- Disc between a robot's wrist and the top flange of a crate gripper.
- Datum: centre of the gripper flange's upper face, z up; angles from x, mm.
- Robot side: ISO 9409-1-160-6-M10. Six M10 threads on a 160 circle from 30°, a 100 mm pilot recess and a hole for a 10 mm pin at 0°. The adapter goes on the robot first, screwed from below.
- Gripper side: flange 225 across with a recess 125 across and 3 deep. Six M10 screws come up from below on a 196 circle from 0°, reaching z 18. An 8 mm dowel stands up 6 at 90° on that circle. In the recess stand the heads of eight M8 screws, 13 across on a 70 circle, up to z 5.
- The robot's hoses may need an M8 clamp screw at the rim, at 285°.
- Carries about 185 kg and 170 N m, indoors in damp air. 20 needed a year.

Both neighbours centre on round registers, so this is a turned disc: 6061, 222 mm across and 25 mm thick, with a spigot on each face and an 86 mm bore. The bore goes over the ring of M8 heads, 83 mm across, with 1.5 mm to spare all round. The upper spigot is 99.97 mm across and 6 mm high, the lower one 124.9 mm across and 2.5 mm high. Holes are milled and drilled afterwards, and the disc is anodised black.

The wrist screws go in from below, and the gripper's flange then covers them. Their heads therefore sit in pockets 11 mm deep, 1 mm more than an M10 head. With 14 mm left above, an M10 × 30 screw reaches 16 mm into the robot.

The gripper's own screws find threads through the full 25 mm. The wrist pin's hole is reamed to 9.98 mm so that the pin stays in the adapter.

A spare M8 thread in the rim takes the hose clamp. The upper face also has a 24 mm wide notch at the rim.

The part in FreeCAD (millimetres):

```python
"""Wrist adapter."""

import FreeCAD as App
import Part
from FreeCAD import Vector
from math import cos, hypot, radians, sin

PITCH = {3: 0.5, 4: 0.7, 5: 0.8, 6: 1, 8: 1.25, 10: 1.5}
CLEAR = {3: 3.4, 4: 4.5, 6: 6.6, 8: 9, 10: 11}
LARGE_DOWEL = 8
SLIP, PRESS = 0.05, 0.02  # a dowel's play in the piece that lifts off, and its grip in the other
BREAK = 0.5  # chamfer on machined edges
TAP_ROOM = 3  # pitches by which a blind hole is deeper than its thread
RECESS, PILOT_D, PILOT_PLAY = 3, 125, 0.1
LINK_PCD, LINK_SINK_D, LINK_SINK = 196, 18, 11
ADAPTER_D, ADAPTER_T, ADAPTER_BORE = 222, 25, 86
WRIST_PCD, WRIST_PILOT_D, WRIST_PLAY, WRIST_PILOT_H, WRIST_PIN = 160, 100, 0.03, 6, 10  # ISO 9409-1-160-6-M10
NOTCH_ANGLE, NOTCH_W, NOTCH_R, NOTCH_DEPTH = 205, 24, 93, 12
EYE_ANGLE, EYE_DEPTH = 285, 12
UP = Vector(0, 0, 1)


def polar(radius, angle):
    return radius * cos(radians(angle)), radius * sin(radians(angle))


def circle_of(diameter, count, start=0):
    return [polar(diameter / 2, start + 360 * k / count) for k in range(count)]


def tapped(shape, d, depth, at, direction):
    """A blind thread, and the core hole that runs on under it."""
    shape = shape.cut(Part.makeCylinder(d / 2, depth, at, direction))
    core = round(d - PITCH[d] + 0.01, 1)
    return shape.cut(Part.makeCylinder(core / 2, depth + TAP_ROOM * PITCH[d], at, direction))


LINK_SCREWS, LINK_DOWEL = circle_of(LINK_PCD, 6), polar(LINK_PCD / 2, 90)
WRIST_SCREWS, WRIST_DOWEL = circle_of(WRIST_PCD, 6, 30), polar(WRIST_PCD / 2, 0)


def chamfered(corners, size=BREAK):
    """Breaks the corners of a square-stepped profile that are marked True."""
    result = []
    for k, (r, z, *broken) in enumerate(corners):
        if not broken:
            result.append((r, z))
            continue
        for near in (corners[k - 1], corners[(k + 1) % len(corners)]):
            length = hypot(near[0] - r, near[1] - z)
            result.append((r + size * (near[0] - r) / length, z + size * (near[1] - z) / length))
    return result


ADAPTER_PROFILE = chamfered([
    (ADAPTER_BORE / 2, BREAK - RECESS, True), ((PILOT_D - PILOT_PLAY) / 2, BREAK - RECESS, True), ((PILOT_D - PILOT_PLAY) / 2, 0), (ADAPTER_D / 2, 0, True),
    (ADAPTER_D / 2, ADAPTER_T, True), ((WRIST_PILOT_D - WRIST_PLAY) / 2, ADAPTER_T), ((WRIST_PILOT_D - WRIST_PLAY) / 2, ADAPTER_T + WRIST_PILOT_H, True),
    (ADAPTER_BORE / 2, ADAPTER_T + WRIST_PILOT_H, True),
])

points = [Vector(r, 0, z) for r, z in ADAPTER_PROFILE]
section = Part.Face(Part.makePolygon(points + points[:1]))
adapter = section.revolve(Vector(0, 0, 0), UP, 360)

for d, places in ((10, LINK_SCREWS), (LARGE_DOWEL + SLIP, [LINK_DOWEL]), (CLEAR[10], WRIST_SCREWS), (WRIST_PIN - PRESS, [WRIST_DOWEL])):
    for x, y in places:
        adapter = adapter.cut(Part.makeCylinder(d / 2, ADAPTER_T + 2, Vector(x, y, -1), UP))
for x, y in WRIST_SCREWS:
    adapter = adapter.cut(Part.makeCylinder(LINK_SINK_D / 2, LINK_SINK, Vector(x, y, 0), UP))

# Notch, drawn along +x with its round end inwards and open past the rim
floor = ADAPTER_T - NOTCH_DEPTH
near_left = Vector(NOTCH_R + NOTCH_W / 2, NOTCH_W / 2, floor)
near_right = Vector(NOTCH_R + NOTCH_W / 2, -NOTCH_W / 2, floor)
far_right = Vector(NOTCH_R + 1.5 * NOTCH_W, -NOTCH_W / 2, floor)
far_left = Vector(NOTCH_R + 1.5 * NOTCH_W, NOTCH_W / 2, floor)
notch = Part.Face(Part.Wire([
    Part.Arc(near_left, Vector(NOTCH_R, 0, floor), near_right).toShape(),
    Part.LineSegment(near_right, far_right).toShape(),
    Part.LineSegment(far_right, far_left).toShape(),
    Part.LineSegment(far_left, near_left).toShape(),
])).extrude(Vector(0, 0, NOTCH_DEPTH))
notch.rotate(Vector(0, 0, 0), UP, NOTCH_ANGLE)
adapter = adapter.cut(notch)

adapter = tapped(adapter, 8, EYE_DEPTH, Vector(*polar(ADAPTER_D / 2, EYE_ANGLE), ADAPTER_T / 2), Vector(*polar(-1, EYE_ANGLE), 0))  # spare thread, for a clamp of the robot's hoses

result = adapter
Part.show(result)
```
